Two ball bearings sit close together on a gripper's spindle, and something must set the distance between their inner rings.

- Inner rings: 15 mm bore, 17.9 mm outside, on a 14.996 mm journal.
- The outer rings rest on both sides of a fixed shoulder, 1 mm thick with a 22 mm bore. It stands still while the inner rings turn.
- A nut clamps the inner rings together over this part. The clamped set must end with 0 to 0.01 mm of preload.
- Shoulder and bearings vary, so the distance needed is gauged on each gripper and falls between 0.80 and 1.10 mm. The nominal piece is for 1.00 mm.
- It is slid on by hand before the lower bearing.
- It carries the nut's clamping. Lightly oiled, indoors. 1,000 grippers a year, one in each.

A preload window of 0.01 mm cannot come from turned sizes in a chain, so the part is a plain ring that can be ground to thickness and picked. Free-cutting steel turns and parts off cheaply. Flat faces let the rings be ground in batches, each to its own thickness; 1.00 mm is the nominal.

The outside is 17 mm. That stays within the 17.9 mm inner rings, so the shim never touches an outer ring, and it clears the standing shoulder by 2.5 mm all round.

The bore is 15.1 mm, about 0.05 mm of play a side, so it slides over the journal by hand without sitting far off centre. One edge of the bore is broken by 0.15 mm as a lead-in.

The model, in FreeCAD:

```python
"""Shim."""

import FreeCAD as App
import Part
from FreeCAD import Vector

SMALL_LEAD = 0.15
FIT = 0.1  # added to the bore's diameter, so that it slides over the journal
MAIN_ID = 15
INNER_SHOULDER = 17
SHIM_T = 1

d = MAIN_ID + FIT

shim = Part.makeCylinder(INNER_SHOULDER / 2, SHIM_T)
shim = shim.cut(Part.makeCylinder(d / 2, SHIM_T))
shim = shim.cut(Part.makeCone(d / 2 + SMALL_LEAD, d / 2, SMALL_LEAD))

result = shim
Part.show(result)
```
